Job: hold up the slack loop of a 10 mm welding-wire conduit ahead of the wire feeder on a robot's elbow, so that it stays clear of the moving forearm.

Datum: the centre of the lower end of the socket in which the part stands; z up, x forward.

- Socket: upright bore of 12.05 mm, from z = 0 to 32 mm. A 4 mm pin crosses it fore and aft at z = 6 mm.
- A sheet flange hangs over the socket. Its underside is at z = 178 mm, it ends at x = 23 mm, and its edge passes 3 mm to the left of the socket's axis.
- The conduit may lie anywhere from x = 250 to 650 mm, and must be held between z = 200 and 270 mm.
- While the robot welds, the elbow and all that stands on it tip up to 27° nose down.
- Load: 0.5 kg of conduit, taken at x = 450 mm. With gravity, the robot's jerks reach 60 m/s² downward on conduit and part alike, at every stop.
- Weld spatter and dust; hands touch it.
- Quantity: 400 a year.

A single bent rod does this without a joint. It is 12 mm thick to fill the socket.

A straight upright would strike the flange overhead. So the rod bends 46° forward, at a radius of 30 mm, 4 mm above the socket's mouth, and passes well ahead of the flange's end. After 252 mm a second bend of 48°, at 60 mm radius, brings it nearly level, falling by 4°. The next 403 mm carries the conduit; its top lies at about z = 254 mm at x = 250 and 227 mm at x = 638.

A plain end wouldn't keep the conduit on the rod. With the elbow 27° nose down, the rod falls by 31° toward that end, and plastic on paint, with a friction of about 0.3, slides from 17°. So the last 65 mm is bent up by 90°, at a radius of 30 mm, as a stop. At that tilt the conduit settles in the bend at x = 649 and z = 234 mm, within its limits, and the rod's tip stands 17 mm above the conduit's top.

The rod weighs 0.74 kg, with its centre at x = 308 mm. At the socket's mouth the moment is 60 × (0.5 × 0.45 + 0.74 × 0.308) = 27 N m, which gives about 160 MPa. It is more once the conduit has slid to the upturned end: with the elbow 27° nose down, the conduit then lies 0.67 m ahead of the mouth and the rod's centre 0.35 m, and 60 × (0.5 × 0.67 + 0.74 × 0.35) = 36 N m gives about 210 MPa. This comes at every stop, too near mild steel's 235 MPa yield for my liking, so the rod is 42CrMo4.

The cross hole for the pin is 26 mm below the mouth, away from the highest bending stress. Powder coating protects the rod above its socket. The free end is drawn with a sharp edge, which hands can touch; like all such cut edges, it is broken by 0.2 to 0.5 mm before coating.

The part in FreeCAD (millimetres):

```python
"""Cable boom."""

import FreeCAD as App
import Part
from FreeCAD import Vector

BOOM_D = 12
BOOM_PIN_D = 4
BOOM_PIN_Z = 6

BOOM_MOVES = [(36, 46, 30), (252, 48, 60), (403, -90, -30), (18, 0, 0)]  # feed, bend, radius; the last two are negative where the rod bends up

section = Part.Face(Part.Wire(Part.makeCircle(BOOM_D / 2)))

at = App.Placement()
pieces = []
for feed, bend, radius in BOOM_MOVES:
    rod = Part.makeCylinder(BOOM_D / 2, feed)
    pieces.append(rod.transformed(at.toMatrix()))
    at = at * App.Placement(Vector(0, 0, feed), App.Rotation())
    if bend:
        axis = Vector(0, 1 if bend > 0 else -1, 0)
        elbow = section.revolve(Vector(radius, 0, 0), axis, abs(bend))
        pieces.append(elbow.transformed(at.toMatrix()))
        turn = App.Rotation(Vector(0, 1, 0), bend)
        at = at * App.Placement(Vector(radius, 0, 0), turn) * App.Placement(Vector(-radius, 0, 0), App.Rotation())

boom = pieces[0].multiFuse(pieces[1:]).removeSplitter()
boom = boom.cut(Part.makeCylinder(BOOM_PIN_D / 2, 2 * BOOM_D, Vector(-BOOM_D, 0, BOOM_PIN_Z), Vector(1, 0, 0)))

result = boom
Part.show(result)
```
